- First gear of a small tilt drive, carried on a gearmotor's shaft. 100,000 a year.
- Datum: the shaft's axis, x outward from where the shaft's flat begins.
- Shaft: 2 mm across with a flat 0.5 mm deep, x 0 to 4.3.
- Driven gear: PA6, 24 teeth, module 0.5, pressure angle 20 degrees, profile shift -0.3, x 2.7 to 4.3, axis 9 mm away. It must turn at half speed.
- A fixed rib stands at x 4.8.
- The drive's stall puts 8.6 mN m on this gear; normal speed is about 35 rpm, in both directions.
- A camera head forced by hand puts up to 12.9 mN m on it, before a clutch at the head slips at about 60 mN m.
- It runs dry, in some dust, for the life of the toy.

Half speed against 24 teeth means 12 teeth. At 20 degrees anything under 17 is undercut, and (17 - 12) / 17 = 0.29, so I shift the profile by +0.3. That also matches the driven gear's -0.3 and keeps the 9 mm centre distance.

The load is small: 8.6 mN m at 3 mm pitch radius is 2.9 N on a tooth, and a forced head's 12.9 mN m is 4.3 N. By Lewis, with a form factor of 0.245, that is 4.3 / (1.6 x 0.5 x 0.245) = 22 MPa at the root, about a third of acetal's yield strength. Injection-moulded acetal carries that, and against PA6 it needs no grease.

The teeth sit at the outer end, 1.8 mm wide, so they overlap the driven gear by 0.1 mm each side. A plain hub 4.2 mm across fills the rest, so the bore grips nearly the full length of the shaft's flat. The bore is D-shaped: the flat carries the torque, and 0.03 mm of press a side only takes up play. A lead-in at the motor's end starts it on the shaft. The rib, 0.4 mm away, keeps it from creeping off.

The model, in build123d:

```python
"""Pinion, built along z: z here is the brief's x, from where the shaft's flat begins."""

from functools import cache
from math import acos, cos, degrees, pi, radians, sin, tan
from build123d import *

LEAD_IN = 0.3
MODULE, PRESSURE_ANGLE, SHIFT, BACKLASH = 0.5, 20, 0.3, 0.07
PINION_TEETH = 12
GEAR_STEP = 2.7
GEAR_FACE = 1.6
OUTPUT_D = 2
OUTPUT_FLAT = 0.5
UP = (Align.CENTER, Align.CENTER, Align.MIN)


def bore(d, mouth, floor):
    """A round hole with a lead-in at the height mouth."""
    depth, r = abs(floor - mouth), d / 2
    section = Face(Wire.make_polygon([(0, 0, 0), (r + LEAD_IN, 0, 0), (r, 0, LEAD_IN), (r, 0, depth), (0, 0, depth)]))
    return Plane((0, 0, mouth), z_dir=(0, 0, floor - mouth)) * Solid.revolve(section, 360, Axis.Z)


def polar(r, angle):
    return r * cos(radians(angle)), r * sin(radians(angle))


def gear_outline(teeth, shift, z=0, phase=0):
    """Involute teeth; the first one points along +x, turned on by phase."""
    pitch, angle = MODULE * teeth / 2, radians(PRESSURE_ANGLE)
    base, tip, root = pitch * cos(angle), pitch + MODULE * (1 + shift), pitch - MODULE * (1.25 - shift)

    def flank(r, tooth, side):
        roll = acos(min(1, base / r))
        half = (pi / 2 + 2 * shift * tan(angle) - BACKLASH / MODULE) / teeth + tan(angle) - angle - tan(roll) + roll
        return polar(r, phase + 360 * tooth / teeth + side * degrees(half))

    start = max(base, root + 0.1)
    with BuildSketch(Plane.XY.offset(z)) as outline:
        with BuildLine():
            for k in range(teeth):
                for side in (-1, 1):
                    ThreePointArc(*(flank(r, k, side) for r in (start, (start + tip) / 2, tip)))
                Line(flank(tip, k, -1), flank(tip, k, 1))
                Polyline(flank(start, k, 1), flank(root, k, 1), flank(root, k + 1, -1), flank(start, k + 1, -1))
        make_face()
    return outline.sketch


def output_outline(grow=0):
    with BuildSketch() as outline:
        Circle(OUTPUT_D / 2 + grow)
        with Locations((0, OUTPUT_D / 2 - OUTPUT_FLAT + grow)):
            Rectangle(OUTPUT_D, OUTPUT_D, align=(Align.CENTER, Align.MIN), mode=Mode.SUBTRACT)
    return outline.sketch


@cache
def make_pinion():
    with BuildPart() as pinion:
        extrude(gear_outline(PINION_TEETH, SHIFT, GEAR_STEP - 0.1, 180 / PINION_TEETH), GEAR_FACE + 0.2)
        Cylinder(2.1, GEAR_STEP, align=UP)
        extrude(output_outline(-0.03), GEAR_STEP + GEAR_FACE + 0.1, mode=Mode.SUBTRACT)
        add(bore(OUTPUT_D - 0.1, 0, 0.4), mode=Mode.SUBTRACT)
    return pinion.part


result = make_pinion()
```
